Each joint of a six-axis robot has a circuit board with plugs on top. Above it, this plate anchors the leads, so that no pull reaches the plugs, and carries a light encoder. Positions are from the joint's axis.
- Support: three M3 pillars at 31.5 mm radius, at 60°, 180° and 300°.
- A cable tube with a rubber guard, 17 mm across, turns in the middle.
- The encoder hangs from two M2 screws at 14.5 mm radius, at 60° and 240°. It centres itself on the tube, and the plate must be able to follow before it is tightened.
- Push-in cable ties for 3.2 mm holes: one at 22.3 mm radius and 60°, one at 13.5 mm and 145°.
- Plugs go in from above between the pillars; the nearest edge is 19.4 mm from the axis.
- Other pillars start at 35.8 mm radius, in line with the three.
- Six per robot, 6,000 a year.

At 6,000 a year a flat plate with eight holes belongs in a progressive die: pierced first, then blanked, and tumbled so that no burr cuts a lead. I use 5052-H32, 1.5 mm thick.

The plugs must pass from above, so the plate is a star rather than a disc. Its hub is 36 mm across, inside the nearest plug, and three arms 7.5 mm wide run to the pillars. Their round ends stop at 35.25 mm radius, 0.55 mm short of the outer pillars. The roots of the arms are rounded at 2 mm.

The 19 mm bore clears the turning guard by 1 mm a side. The pillar holes are 3.4 mm, so the plate can shift 0.2 mm each way and let the encoder find its centre. One tie sits on an arm and the other on the hub, each with at least 2 mm of metal beside its hole.

The part in CadQuery (millimetres):

```python
"""Retaining plate."""

import math
import cadquery as cq

M3_CLEAR = 3.4
PILLAR_R = 31.5
PILLARS = (60, 180, 300)
KEEPER_T, KEEPER_HUB, KEEPER_BORE, KEEPER_ARM = 1.5, 36, 19, 7.5  # the arms end 0.5 short of the corners of the outer pillars
POST_R = 14.5
POSTS = (60, 240)
TIE_HOLE = 3.2
PORT_LINE, PORT_TIE_AT = cq.Location((0, 24.5, 0), (0, 0, 1), -25), 12.3  # the leads run along this line's own x
TUBE_LINE = cq.Location((0, 0, 0), (0, 0, 1), 145)
TUBE_TIE_R = 13.5
TIES = (PORT_LINE * cq.Location((PORT_TIE_AT, 0, 0)), TUBE_LINE * cq.Location((TUBE_TIE_R, 0, 0)))


def polar(r, angle):
    return r * math.cos(math.radians(angle)), r * math.sin(math.radians(angle))


def circle_of(r, angles):
    return [polar(r, a) for a in angles]


def keeper_holes():
    """The wide holes let the output encoder centre the plate on the cable tube; its coupling takes up the run-out."""
    return [*[(M3_CLEAR, p) for p in circle_of(PILLAR_R, PILLARS)], *[(2.2, p) for p in circle_of(POST_R, POSTS)],
            *[(TIE_HOLE, tie.toTuple()[0][:2]) for tie in TIES], (KEEPER_BORE, (0, 0))]


def is_arm_root(edge):
    c = edge.Center()
    return abs(math.hypot(c.x, c.y) - KEEPER_HUB / 2) < 0.01 and c.x < KEEPER_HUB / 2 - 0.01


def make_retaining_plate():
    plate = cq.Workplane("XY").circle(KEEPER_HUB / 2).extrude(KEEPER_T)
    for angle in PILLARS:
        arm = (
            cq.Workplane("XY")
            .pushPoints([polar(PILLAR_R / 2, angle)])
            .slot2D(PILLAR_R + KEEPER_ARM, KEEPER_ARM, angle)
            .extrude(KEEPER_T)
        )
        plate = plate.union(arm)
    plate = plate.edges("|Z").filter(is_arm_root).fillet(2)
    for d, centre in keeper_holes():
        plate = plate.cut(cq.Workplane("XY").pushPoints([centre]).circle(d / 2).extrude(KEEPER_T))
    return plate


result = make_retaining_plate()
```
